Roof and rear wall of a mower's cutting deck, 400 a year, in wet grass and flying stones; engine and generator, 37 kg, stand on a pan welded above. From the crankshaft (x left, y rearward, mm), the spindles are at (240, -255) and (-240, -30), each with a 64 pilot, four M10 on a 100 circle and blades sweeping 257 radius; the engine's bolts, on a 254 circle, are turned from below; a 136 clutch hangs through, the generator's pulley is fitted from below at (250, 95), and a lead passes at (-150, 65). An M12 tensioner pivot sits at (116, -225), 10 mm pegs at (-95, 0) and (93, -142), and a 28 exhaust slants 24° down and forward-right through (-417, -387); side plates stand at x = ±506, a belt guard hangs on six M6 studs, and clippings leave rearward under a rubber flap on five M6.

This part has many holes that must agree and few that need machining, so I laser-cut it from 4 mm mild steel and fold it. The spindle and tensioner positions then come from one blank.

The front edge is folded down 45° as a lip, which stiffens it. At the rear, a 130 mm deep wall and two slanting corner walls are folded from the same sheet. The sides stay open for the separate plates.

A round-ended opening, 160 mm wide and 437 mm long, passes the clutch with 12 mm to spare and runs on past the generator. The pan welded round it gives back the stiffness. Where the opening doesn't reach the engine's bolts, 32 mm holes admit a socket.

The right rotor passes 13 mm from the rear wall. So the 400 × 62 mm outlet sits 120 mm left of centre, and solid wall backs the rubber behind that rotor. The exhaust gets an 82 × 32 mm slot because it crosses at a slant.

The part in CadQuery (millimetres):

```python
"""Deck top. The origin lies on the ground, 20 mm ahead of the crankshaft's axis; x runs left, y rearward, z up."""

import math
import cadquery as cq

DECK_X, DECK_T, DECK_Z, SKIRT_Z = 506, 4, 208, 78
DECK_FRONT, LIP, DECK_CORNER, DECK_REAR, DECK_REAR_X = -596, 19, 105, 264, 360
UNDER_Z = DECK_Z - DECK_T
CRANK_AT = (0, 20)
ENGINE_PCD = 254
OPENING_W, OPENING_PAST, WRENCH_D = 160, 10, 32  # in the deck under that pan: for clutch, pulleys and belt, on past the generator's axis, and for the engine's bolts
TORQUE_ARM = 95
LEAD_AT = (-150, 85)
LEAD_HOLE = 20
SPINDLES, SPINDLE_PCD, PILOT_D = [(240, -235), (-240, -10)], 100, 64  # staggered, so the swaths overlap
GENERATOR_AT = (250, 115)
JOCKEY_AT = (32, -105)
ARM_L = 130
ARM_TURN = 130
ARM_ENDS = (26, 16)
ARM_BACK = 8
PEG_D = 10
GUARD = [(-345, -160), (200, -325), (345, -325), (345, 200), (190, 200), (-345, 70)]  # close round the belts, so both rotors meet the grass first
GUARD_FLANGE = 28
GUARD_STUD_AT = (0.15, 0.85)
OUTLET_X, OUTLET_W, OUTLET_Z = 120, 400, 140  # the clippings leave through the rear wall, under a rubber guard that the wall backs behind the right rotor
APRON_BOLTS = [(150 * k, 165) for k in range(-2, 3)]
EXHAUST_AT, EXHAUST_TURN, EXHAUST_DIP = (-250, -270, 292), 210, 24  # the tailpipe rides with the deck and blows out of its right side, ahead of the track
PIPE_SLOT_W = 32
PIPE_SLOT_TOP = 82


def tan(angle):
    return math.tan(math.radians(angle))


def polar(r, angle, about=(0, 0)):
    return about[0] + r * math.cos(math.radians(angle)), about[1] + r * math.sin(math.radians(angle))


def bearing_of(a, b):
    return math.degrees(math.atan2(b[1] - a[1], b[0] - a[0]))


def circle_of(pcd, about=(0, 0), start=45):
    """Four points on a bolt circle."""
    return [polar(pcd / 2, start + 90 * k, about) for k in range(4)]


def both(points):
    """A left half outline, closed by its mirror image."""
    return [*points, *[(-p[0], *p[1:]) for p in reversed(points)]]


ARM_AT = polar(-ARM_L, ARM_TURN, JOCKEY_AT)
ARM_FLANK = ARM_TURN - ARM_BACK + math.degrees(math.asin((ARM_ENDS[0] - ARM_ENDS[1]) / ARM_L))
STOP_PEG_AT = polar(80, ARM_FLANK, polar(ARM_ENDS[0] + PEG_D / 2, ARM_FLANK - 90, ARM_AT))
BELT_LINE = bearing_of(CRANK_AT, GENERATOR_AT)
PEGS = [STOP_PEG_AT, polar(TORQUE_ARM, 180, CRANK_AT)]  # the jockey arm's, the clutch's
GUARD_WALLS = list(zip(GUARD, GUARD[1:] + GUARD[:1]))  # from, to
GUARD_STUDS = [
    polar(GUARD_FLANGE - 11, bearing_of(a, b) - 90, (a[0] + (b[0] - a[0]) * part, a[1] + (b[1] - a[1]) * part))
    for a, b in GUARD_WALLS[::2]
    for part in GUARD_STUD_AT
]

BEND_R = 2 * DECK_T  # outside
BEND_Z = DECK_Z - BEND_R
RELIEF = 1.5 * DECK_T  # at corners where bends meet
CORNER_TURN = bearing_of((DECK_REAR_X, DECK_REAR), (DECK_X, DECK_CORNER))
CORNER_L = math.dist((DECK_REAR_X, DECK_REAR), (DECK_X, DECK_CORNER))
SEAM = DECK_T * tan(-CORNER_TURN / 2) + 0.2  # from the corner to each wall's end
MITRE = BEND_R * tan(-CORNER_TURN / 2)  # from the corner to where the bend lines meet


def wall(panel, start, end):
    """A wall with its outer face on y = 0, and the bend above it from x = start to x = end."""
    centre = (-BEND_R, BEND_Z)
    bend = (
        cq.Workplane("YZ", origin=(start, 0, 0))
        .moveTo(-BEND_R, DECK_Z)
        .threePointArc(polar(BEND_R, 45, centre), (0, BEND_Z))
        .lineTo(-DECK_T, BEND_Z)
        .threePointArc(polar(BEND_R - DECK_T, 45, centre), (-BEND_R, UNDER_Z))
        .close()
        .extrude(end - start)
    )
    return cq.Workplane("XZ").polyline(panel).close().extrude(DECK_T).union(bend)


# flat top
lip_y = DECK_FRONT + BEND_R * tan(22.5)
meet = (DECK_REAR_X - MITRE, DECK_REAR - BEND_R)
top = [
    (DECK_X, lip_y),
    (DECK_X, meet[1] + (DECK_X - meet[0]) * tan(CORNER_TURN)),
    polar(RELIEF, CORNER_TURN, meet),
    (meet[0] - RELIEF, meet[1]),
]
plate = cq.Workplane("XY", origin=(0, 0, UNDER_Z)).polyline(both(top)).close().extrude(DECK_T)

# front lip, bent down by 45 degrees
lip_centre = (lip_y, BEND_Z)
lip_end = (DECK_FRONT - LIP, DECK_Z - LIP)
lip = (
    cq.Workplane("YZ")
    .moveTo(lip_y, DECK_Z)
    .threePointArc(polar(BEND_R, 112.5, lip_centre), polar(BEND_R, 135, lip_centre))
    .lineTo(*lip_end)
    .lineTo(*polar(DECK_T, -45, lip_end))
    .lineTo(*polar(BEND_R - DECK_T, 135, lip_centre))
    .threePointArc(polar(BEND_R - DECK_T, 112.5, lip_centre), (lip_y, UNDER_Z))
    .close()
    .extrude(DECK_X, both=True)
)

# rear wall and the slanting walls at its ends
rear_x = DECK_REAR_X - SEAM
rear_bend_x = DECK_REAR_X - MITRE - RELIEF
rear = wall(
    both([(rear_x, SKIRT_Z), (rear_x, BEND_Z - RELIEF), (rear_x - RELIEF, BEND_Z)]),
    -rear_bend_x,
    rear_bend_x,
).translate((0, DECK_REAR, 0))
corner = (
    wall(
        [(SEAM, SKIRT_Z), (SEAM, BEND_Z - RELIEF), (SEAM + RELIEF, BEND_Z), (CORNER_L, BEND_Z), (CORNER_L, SKIRT_Z)],
        MITRE + RELIEF,
        CORNER_L,
    )
    .rotate((0, 0, 0), (0, 0, 1), CORNER_TURN)
    .translate((DECK_REAR_X, DECK_REAR, 0))
)
part = plate.union(lip).union(rear).union(corner).union(corner.mirror("YZ"))

# holes and slots in the top
span = math.dist(CRANK_AT, GENERATOR_AT) + OPENING_PAST
crossing = polar((EXHAUST_AT[2] - DECK_Z + DECK_T / 2) / tan(EXHAUST_DIP), EXHAUST_TURN, EXHAUST_AT[:2])
part = (
    part.copyWorkplane(cq.Workplane("XY", origin=(0, 0, UNDER_Z)))
    .pushPoints(circle_of(ENGINE_PCD, CRANK_AT)).circle(WRENCH_D / 2).cutBlind(DECK_T)
    .pushPoints(SPINDLES).circle((PILOT_D + 0.3) / 2).cutBlind(DECK_T)
    .pushPoints([p for at in SPINDLES for p in circle_of(SPINDLE_PCD, at)]).circle(11 / 2).cutBlind(DECK_T)
    .pushPoints([ARM_AT]).circle(12.2 / 2).cutBlind(DECK_T)
    .pushPoints(PEGS).circle((PEG_D + 0.2) / 2).cutBlind(DECK_T)
    .pushPoints([LEAD_AT]).circle(LEAD_HOLE / 2).cutBlind(DECK_T)
    .pushPoints(GUARD_STUDS).circle(6 / 2).cutBlind(DECK_T)
    # lets the tailpipe slant through
    .pushPoints([crossing]).slot2D(PIPE_SLOT_TOP, PIPE_SLOT_W, EXHAUST_TURN).cutBlind(DECK_T)
    .pushPoints([polar(span / 2, BELT_LINE, CRANK_AT)]).slot2D(span + OPENING_W, OPENING_W, BELT_LINE).cutBlind(DECK_T)
)

# outlet and apron bolts in the rear wall
outlet = (
    cq.Workplane("XY", origin=(OUTLET_X, DECK_REAR - DECK_T, SKIRT_Z))
    .box(OUTLET_W, DECK_T, OUTLET_Z - SKIRT_Z, centered=(True, False, False))
    .edges("|Y and >Z")
    .fillet(15)
)
apron_holes = cq.Workplane("XZ", origin=(0, DECK_REAR, 0)).pushPoints(APRON_BOLTS).circle(6.6 / 2).extrude(DECK_T)

result = part.cut(outlet).cut(apron_holes)
```
